Between a drone's metal upper deck and the battery strapped on it, something must stop the pack from sliding and keep it off the screw heads. The heads are 5.7 mm across and 1.65 mm high, and the four nearest stand at (±18, ±38) mm from the deck's centre, with y aft. The deck is 35 mm wide between y = -30 and 30. It is wider from there to y = -48 and to y = 46, and aft of that narrows evenly from 35 mm to 31 mm at y = 84. It has diamond openings 11 by 20 mm at y = -29.5, 0 and 29.5, and at y = ±14.75 triangles on each side that point inward, from x = 2.6 to 10 and 20 mm long at the base. A further window, up to 11 mm wide, runs from y = 50 to 79. All these openings are measured to sharp corners, which are then rounded at 0.9 mm, and at 2 mm in the window. Up to 143 N presses down, outdoors, at 0 to 40 °C. 5,000 are needed each year.

Grip and a little height are all that is asked, so this is self-adhesive EPDM strip, cut by one stroke of a steel-rule die. EPDM stands sun and weather. At 2 mm it holds the pack 0.35 mm above the screw heads.

The pad runs from y = -48 to 79. Between y = -31 and 31 it is 34 mm wide, 0.5 mm inside the deck's edge on each side. At the four heads its edge steps in to 14.6 mm from the centre line, which clears them by 0.55 mm. Aft of the rear two it narrows with the deck, from 33 mm at y = 45 to 30 mm at y = 79, and stays at least 0.7 mm inside the deck's edge. The diamonds and triangles repeat the deck's openings, because rubber across a hole would leave bare adhesive to collect dust. At the rear the pad forks round the long window for the same reason. Outer corners are rounded at 1 mm, so that they don't peel.

The model, in CadQuery:

```python
"""Battery pad."""

import cadquery as cq

PAD_T = 2
DIAMOND, DIAMOND_PITCH = (11, 20), 29.5
TRIANGLE = [(2.6, 0), (10, -10), (10, 10)]
PAD_CORNER = 1
PAD_EDGE = [(8.5, -48), (14.6, -42), (14.6, -35), (17, -31), (17, 31), (14.6, 35), (14.6, 41), (16.5, 45), (15, 79), (11, 79), (4.8, 71), (5.5, 55), (0, 50)]
RELIEF_R = 0.9


def mirrored(half):
    """The whole of an outline that is symmetric about x = 0."""
    return half + [(-x, y) for x, y in reversed(half) if x]


def rounded(points, radius):
    """A polygonal plate with all its corners rounded."""
    return cq.Workplane("XY").polyline(points).close().extrude(PAD_T).edges("|Z").fillet(radius)


def lattice(corner):
    """Three diamonds and four triangles, the same in the top plate and its pad."""
    w, l = DIAMOND[0] / 2, DIAMOND[1] / 2
    diamond = rounded([(0, -l), (w, 0), (0, l), (-w, 0)], corner)
    triangle = rounded(TRIANGLE, corner)
    cutters = [diamond.translate((0, i * DIAMOND_PITCH, 0)) for i in (-1, 0, 1)]
    for side in (triangle, triangle.mirror("YZ")):
        cutters += [side.translate((0, i * DIAMOND_PITCH / 2, 0)) for i in (-1, 1)]
    return cutters


pad = rounded(mirrored(PAD_EDGE), PAD_CORNER)
for relief in lattice(RELIEF_R):
    pad = pad.cut(relief)

result = pad
```
